Behind the circuit board of an RJ45 jack sits an insulating block that steadies eight terminals and keeps the board in place. Design it for 500,000 a year, UL 94 V-0, with no screws.

y runs from the port's face, z from the nose's underside. The housing's room is z = 1 to 15.1 and 12.8 wide at y = 7.7, opening 0.5 degree a side to the rear. Its side walls have windows at z = 7.7, 3.2 high, from y = 10.9 to 11.8. The board, 12.7 x 13.9, has its rear face at y = 11.0 and is pushed back with 20 N by a plug. Terminals, 0.4 x 2.2, tapering from y = 14.9 to a height of 1.8 at y = 20.1, stand at x = ±4.4, z = 3.85, 6.65, 9.45 and 12.25, and need bracing near y = 16. A wire cap stops against the block at y = 16.8. Its guides reach to y = 12: 5.5 wide at z = 1 to 2.75, and 4.5 wide at z = 13.35 to 15.1.

Snap arms this short need a tough plastic, so the block is moulded in V-0 polycarbonate.

A plate 1.0 thick, ending at y = 16.8, has eight holes of 0.6 x 2.4 that leave the terminals 0.1 a side across their thickness and, as they taper, about 0.15 above and below. A funnel along each row leads them in. Two side walls, about 1.01 thick, run forward and hold the board by its edges, clear of the terminals.

Slits free an arm 4.8 long in each wall, tapering from 3.5 to 3.0 high; the slits lean 3 degrees, where the mould's halves shut on each other. The catch on the arm bends inward by about 0.3 on its way in: 1.5 × 1.01 × 0.31 / 4.25² = 2.6% strain, once. It snaps into the window with 0.15 of play. Under 20 N the two catches see about 20 / (2 × 2.9 × 0.3) = 11 MPa.

Notches of unlike widths, 0.1 a side wider than the guides, let the cap in only one way round.

The part in CadQuery (millimetres):

```python
"""Terminal block."""

from math import radians, tan
import cadquery as cq

DRAFT, PLAY, FIT, EDGE_R = 0.5, 0.05, 0.1, 0.25
SHUT_OFF = 3  # degrees that faces lean where the halves of a mould or die shut on each other
SLOPE = tan(radians(DRAFT))
FACE_H = 16
PANEL_BACK = 9.5
CATCH_Y = 1.6
PLUG_DEPTH = 6.1
PLUG_STOP = CATCH_Y + PLUG_DEPTH
GROOVE_W = 12.7
RIB_CRANK = 2.3
WINDOW_Z = 7.7
ROOM_Z, ROOM_TOP, ROOM_R = 1, 15.1, 0.4
ROOM_W = GROOVE_W + 2 * PLUG_STOP * SLOPE
WINDOW_END = PANEL_BACK + RIB_CRANK
BOARD_Y, BOARD_T = 10.2, 0.8  # clear of a plug's longest nose
BOARD_BACK, BOARD_Z = BOARD_Y + BOARD_T, (ROOM_Z + ROOM_TOP) / 2
LEAD_IN = 0.25
IDC_T = 0.4
IDC_W = 2.2
IDC_X, IDC_PITCH = 4.4, 2.8
IDC_Z = [BOARD_Z + (n - 1.5) * IDC_PITCH for n in range(4)]
IDC_HOLES = [(side * IDC_X, z) for side in (-1, 1) for z in IDC_Z]
BLOCK_END, BLOCK_PLATE, BLOCK_WALL = 16.8, 1, 1.05
ARM_H, SLIT = 3.5, 1  # at the arm's root
BARB, BARB_H, BARB_LAND, BARB_PLAY = 0.4, 2.9, 0.15, 0.15
PASSAGE_H = 10.6
LOWER_TONGUE_W = 5.5
UPPER_TONGUE_W = 4.5
PLATE_Y, BLOCK_INSIDE = BLOCK_END - BLOCK_PLATE, ROOM_W - FIT - 2 * BLOCK_WALL
PASSAGE_Z, PASSAGE_TOP = BOARD_Z - PASSAGE_H / 2, BOARD_Z + PASSAGE_H / 2
TONGUES = [(LOWER_TONGUE_W, ROOM_Z, PASSAGE_Z), (UPPER_TONGUE_W, PASSAGE_TOP, ROOM_TOP)]


def blade_funnels(y, width):
    """A lead-in along each row of blades, in the face at y."""
    funnel = (
        cq.Workplane("XY", origin=(IDC_X, y, BOARD_Z))
        .polyline([(width / 2 + LEAD_IN, 0), (width / 2, LEAD_IN), (-width / 2, LEAD_IN), (-width / 2 - LEAD_IN, 0)])
        .close()
        .extrude(IDC_Z[-1] - BOARD_Z + IDC_W / 2 + FIT, both=True)
    )
    return funnel.union(funnel.translate((-2 * IDC_X, 0, 0)))


def arm_slit(z):
    """A slit, from z up, that frees a tapered spring arm in each of the block's walls; its edges lean for the mould's shut-offs."""
    lean = (PLATE_Y - BOARD_BACK) * tan(radians(SHUT_OFF))
    return (
        cq.Workplane("YZ")
        .polyline([(PLATE_Y, z), (PLATE_Y, z + SLIT), (BOARD_BACK, z + SLIT + lean), (BOARD_BACK, z - lean)])
        .close()
        .extrude(ROOM_W, both=True)
    )


def block_room():
    """The room between the block's walls."""
    back = BLOCK_INSIDE / 2
    front = back + (PLATE_Y - BOARD_BACK) * SLOPE
    return (
        cq.Workplane("XY")
        .polyline([(-front, BOARD_BACK), (front, BOARD_BACK), (back, PLATE_Y), (-back, PLATE_Y)])
        .close()
        .extrude(FACE_H)
        .edges("|Z and >Y")
        .fillet(EDGE_R)
    )


width, low, top = ROOM_W - FIT, ROOM_Z + PLAY, ROOM_TOP - PLAY

# Plate that braces the terminals, on two walls that hold the board by its edges
outline = cq.Sketch().rect(top - low, width).vertices().fillet(ROOM_R).reset()
block = (
    cq.Workplane("ZX", origin=(0, BOARD_BACK, (low + top) / 2))
    .placeSketch(outline)
    .extrude(BLOCK_END - BOARD_BACK, taper=DRAFT)
    .cut(block_room())
)
for z in (WINDOW_Z - ARM_H / 2 - SLIT, WINDOW_Z + ARM_H / 2):
    block = block.cut(arm_slit(z))
holes = (
    cq.Workplane("XZ", origin=(0, BLOCK_END, 0))
    .pushPoints(IDC_HOLES)
    .rect(IDC_T + 2 * FIT, IDC_W + 2 * FIT)
    .extrude(BLOCK_PLATE)
)
block = block.cut(holes).cut(blade_funnels(PLATE_Y, IDC_T + 2 * FIT))

# Notches for the wire cap's tongues
for tongue_w, z0, z1 in TONGUES:
    notch = cq.Workplane("XY", origin=(0, BOARD_BACK, z0 - FIT)).box(
        tongue_w + 2 * FIT, BLOCK_END - BOARD_BACK, z1 - z0 + 2 * FIT, centered=(True, False, False)
    )
    block = block.cut(notch)

# Catches
root, heel = width / 2 - PLAY, WINDOW_END - BARB_PLAY
catch = (
    cq.Workplane("XY", origin=(0, 0, WINDOW_Z))
    .polyline([(root, BOARD_BACK), (root + PLAY + BARB, heel - BARB_LAND), (root + PLAY + BARB, heel), (root, heel)])
    .close()
    .extrude(BARB_H / 2, both=True)
)
result = block.union(catch).union(catch.mirror("YZ"))
```
